An adapter must join a brushed motor to a worm gearbox on a tracked rover, where neither one's screw holes suit the other. Taking the motor's axis and front face as datum, the motor is 68 mm across and has two M4 threads, 7 mm deep, 21 mm to either side. Its 23.97 mm pilot stands out 7 mm and has to enter the gearbox's 24 mm bore, which centres the motor. The gearbox's flange is 70 x 84 mm, with four M5 threads at 48 x 62 mm, the shorter way in line with the motor's screws. Peak torque is 1.06 N m and the motor weighs 1.3 kg. Rain and mud reach the joint. Make 100 a year.

The adapter takes the motor's screws from one side and the gearbox's from the other, so a flat plate does it. I laser-cut it from 4 mm 5052 aluminium, to the flange's outline, then drill and countersink two holes.

The M4 heads have to lie flush, because the flange bears on that face. Their cones are 2.35 mm deep, which leaves 1.65 mm of plate beneath. With 4 mm of the pilot in the plate, 3 mm remains to enter the gearbox's bore. The middle hole is 24.3 mm, so the plate never competes with that bore for centring. Torque loads each M4 screw with only 1.06 / 0.042 = 25 N.

The M5 screws go in from the motor's side. Their heads lie 39.2 mm from the axis and clear the motor's body by 0.9 mm.

The part in build123d (millimetres):

```python
"""Motor plate."""

from functools import cache
from build123d import *

CLEAR = {3: 3.4, 4: 4.5, 5: 5.5, 6: 6.6, 8: 9, 10: 10.5}  # clearance holes by thread
FLANGE_W = 70
FLANGE_H = 84
FLANGE_R = 14
FLANGE_HOLES = (48, 62)
WORM_BEARING = (12, 24, 6)
MOTOR_PLATE_T = 4
MOTOR_SCREWS = 42


def corners(size, at=(0, 0)):
    return [(at[0] + i * size[0] / 2, at[1] + j * size[1] / 2) for i in (-1, 1) for j in (-1, 1)]


MOTOR_SCREW_AT = [(way * MOTOR_SCREWS / 2, 0) for way in (-1, 1)]
SUNK_M4 = 9.2  # countersink for ISO 10642 M4


def motor_plate_blank():
    with BuildSketch() as blank:
        RectangleRounded(FLANGE_W, FLANGE_H, FLANGE_R)
        Circle(WORM_BEARING[1] / 2 + 0.15, mode=Mode.SUBTRACT)
        with Locations(*corners(FLANGE_HOLES)):
            Circle(CLEAR[5] / 2, mode=Mode.SUBTRACT)
    return blank.sketch


@cache
def make_motor_plate():
    with BuildPart() as plate:
        extrude(motor_plate_blank(), amount=MOTOR_PLATE_T)
        with Locations(*[(x, y, MOTOR_PLATE_T) for x, y in MOTOR_SCREW_AT]):
            CounterSinkHole(CLEAR[4] / 2, SUNK_M4 / 2, counter_sink_angle=90)
    return plate.part


result = make_motor_plate()
```
